A robot's rotating column has a hand hole in its flat skirt, through which the cables are laid and clamped. The cables are in place before the hole is closed, so its cover comes as two identical halves. You design one; we need 3,000 a year.

Datum: the column's vertical axis, with x through the middle of the hole. The hole has two straight legs, each 62 mm wide and centred 172 mm from the axis, turned 14° to either side of x. Together they reach about 115 mm to each side. The column's wall rises inside radius 131. The cover lies in a seat milled into the skirt, and the casting stands higher all round it. Along each leg this seat is 86 mm wide, from 138 to 224 mm from the axis, and 172 mm long with ends rounded to 42 mm.

M5 threads lie at (218, ±13), (204, ±71) and (175, ±119). At (172, 0) a slit rubber boot leads the 38 mm bundle out. It grips a 2 mm edge round an oval opening, 46 mm in x and 82 mm in y. Splashes and an occasional hand are the only loads.

The two halves have to close round cables that are already there, so the joint runs along x, through the middle of the boot's opening. Each half carries half of the 46 × 82 mm oval. The hole is symmetrical about x, so the second half is the same piece turned over. One cutting file serves all 3,000.

The boot grips 2 mm, which sets the thickness. 5052 aluminium sheet is stiff enough at that for splashes and a hand, and does not rust at a scratched edge. It is laser cut and powder coated.

The outline follows one leg of the hole, 84 mm wide, but is shifted 9 mm outward. This keeps it clear of the column's wall and leaves a 20 mm margin on the outside, where there is room for screws. On the inside it overlaps by only 2 mm. Three 5.5 mm holes hold each half. The joint edge stands back 0.1 mm, which leaves 0.2 mm between the bare halves. Two coats of powder, about 0.08 mm each, take most of that, so some pairs will touch. The screws still go in, as each coated hole leaves its M5 screw about 0.17 mm of play to every side.

The model, in build123d:

```python
"""Skirt cover."""

import math
from collections import namedtuple
from build123d import *

def spin(angle):
    return Rot(0, 0, angle)


def spots(places, d):
    return [(place.position.X, place.position.Y, d) for place in places]


CLEAR = {3: 3.4, 4: 4.5, 5: 5.5, 6: 6.6, 8: 9, 10: 11, 20: 22}
SLOT_R = 172
SLOT_TURN = 14
SLOT_LEG = 2 * SLOT_R * math.tan(math.radians(SLOT_TURN))
SLOT_LEGS = [spin(side * SLOT_TURN) * Pos(SLOT_R, 0) for side in (1, -1)]
LID_WIDTH, LID_OUT, LID_SHEET = 84, 9, 2  # the hand hole's cover is in halves, which close round a boot
LID_SCREWS = [SLOT_LEGS[0] * Pos(*spot) for spot in ((43, -40), (43, 20), (27, 73))]
BOOT = Pos(172, 0)
BOOT_HOLE = (46, 82)


def pierced(outline, holes=(), windows=()):
    """An outline less round holes (x, y, d) and windows (x, y, width, height)."""
    with BuildSketch() as face:
        add(outline)
        for x, y, d in holes:
            with Locations((x, y)):
                Circle(d / 2, mode=Mode.SUBTRACT)
        for x, y, width, height in windows:
            with Locations((x, y)):
                RectangleRounded(width, height, 5, mode=Mode.SUBTRACT)
    return face.sketch


Blank = namedtuple("Blank", "outline thickness")


def lid_blank():
    with BuildSketch() as outline:
        with Locations(SLOT_LEGS[0] * Pos(LID_OUT, 0)):
            SlotCenterToCenter(SLOT_LEG, LID_WIDTH, rotation=90)
        split(bisect_by=Plane.ZX.offset(0.1))
        with Locations(BOOT):
            SlotOverall(*BOOT_HOLE[::-1], rotation=90, mode=Mode.SUBTRACT)
    return Blank(pierced(outline.sketch, spots(LID_SCREWS, CLEAR[5])), LID_SHEET)


blank = lid_blank()

with BuildPart() as piece:
    extrude(blank.outline, amount=blank.thickness)

result = piece.part
```
